Fixed blades are needed between the inlet rows of a turbopump's rotor. The rotor is one piece, so they can only enter from the side: design a half ring, of which two face each other. There are two such rings in a pump, so 400 halves a year.

Heights in mm start at the seat, a flat land from Ø164 to Ø173.9. A spacer with a Ø170 recess, 0.61 deep, comes down over the rim and clamps it. The rotor row below ends at −1, and the next begins at +8. The hub between them is Ø50. That next row has 20 blades from Ø64 to Ø162; seen from above they rise anticlockwise at 38°. The fixed blades must slope the other way and never touch at 42,000 rpm.

The pump starts below 15 Pa, so the gas pushes with 15 × 0.0096 m² = 0.14 N at most. High vacuum, baked at 100 °C.

With only 0.14 N on it, a half ring can be a single thin sheet. I cut it by laser from 0.61 mm 5052-H32, which fills the spacer's recess, and fold the blades out of it. Nothing has to be joined, and the bare aluminium suits the vacuum.

Twenty blades stand at a 9° pitch, each on its own spoke. They are folded to 36°, against the slope of the rotor's. They reach from Ø68 to Ø161 and widen from 2.7 to 10 mm, because each is cut from its own sector. Their tips rise 6.4 mm above the seat, which leaves 1.6 mm under the next rotor row.

The rim is Ø169.2 outside, so the spacer grips 2.6 mm of it, and still 2.3 mm where the outer corners of the openings run in under the spacer. The inner band starts at Ø53 and clears the hub by 1.5 mm. The straight edge lies 0.05 mm back from the diameter, so two halves meet with a 0.1 mm gap and do not push each other out of place.

The part in CadQuery (millimetres):

```python
"""Inlet stator half, drawn upside down: the face at z = 0 lies on the seat, and the brief's heights run along -z."""

from math import cos, radians, sin, tan
import cadquery as cq

STATOR_ROWS = {  # height, root, blades in a half, angle
    "Outlet": (3.5, 116, 24, 20), "Middle": (5, 82, 24, 30), "Inlet": (7, 68, 20, 36)}
STATOR_D = 170
HUB_D = {"Outlet": 80, "Middle": 64, "Inlet": 50}  # under each row
HUB_GAP = 3
STATOR_T, STATOR_PLAY, STATOR_SPLIT = 0.61, 0.8, 0.05
STATOR_TIP, STATOR_SPOKE, STATOR_FOLD, STATOR_SLIT = 161, 1.2, 1.9, 0.8


def stator_blade(root, pitch, angle):
    """Folded down from its spoke along x; in the flat it fills its sector but for the slit."""
    edge = [(d / 2, d / 2 * tan(radians(pitch)) - STATOR_FOLD - STATOR_SLIT) for d in (STATOR_TIP, root)]
    reach = edge[0][1] + 1
    a = radians(angle)
    y, z = STATOR_FOLD + reach * cos(a), -reach * sin(a)
    inside = STATOR_FOLD - STATOR_T * tan(a / 2)
    middle = (root + STATOR_TIP) / 4
    sheet = (
        cq.Workplane("YZ", origin=(root / 2, 0, 0))
        .polyline([
            (y, z), (STATOR_FOLD, 0), (STATOR_SPOKE, 0),
            (STATOR_SPOKE, -STATOR_T), (inside, -STATOR_T),
            (y - STATOR_T * sin(a), z - STATOR_T * cos(a)),
        ])
        .close()
        .extrude((STATOR_TIP - root) / 2)
        .edges(cq.selectors.NearestToPointSelector((middle, STATOR_FOLD, 0)))
        .fillet(2 * STATOR_T)
        .edges(cq.selectors.NearestToPointSelector((middle, inside, -STATOR_T)))
        .fillet(STATOR_T)
    )
    flat = (
        cq.Workplane(cq.Plane((0, STATOR_FOLD, 0), (1, 0, 0), (0, sin(a), cos(a))))
        .polyline([(root / 2, -2), (STATOR_TIP / 2, -2), *edge])
        .close()
        .extrude(2, both=True)
    )
    return sheet.intersect(flat)


row = "Inlet"

_, root, count, angle = STATOR_ROWS[row]
pitch, inner, outer = 180 / count, root / 2 - STATOR_SLIT, STATOR_TIP / 2 + STATOR_SLIT
blade = stator_blade(root, pitch, angle)
opening = (
    cq.Workplane("XY")
    .polyline([(inner, STATOR_SPOKE), (outer, STATOR_SPOKE), *[(x, x * tan(radians(pitch))) for x in (outer, inner)]])
    .close()
    .extrude(-STATOR_T)
)
other_half = cq.Workplane("XY", origin=(0, STATOR_SPLIT - STATOR_D / 2, 0)).box(2 * STATOR_D, STATOR_D, 10)

result = (
    cq.Workplane("XY")
    .circle((STATOR_D - STATOR_PLAY) / 2)
    .circle((HUB_D[row] + HUB_GAP) / 2)
    .extrude(-STATOR_T)
    .cut(other_half)
)
for k in range(count):
    result = result.cut(opening.rotate((0, 0, 0), (0, 0, 1), k * pitch))
for k in range(count):
    result = result.union(blade.rotate((0, 0, 0), (0, 0, 1), k * pitch))
```
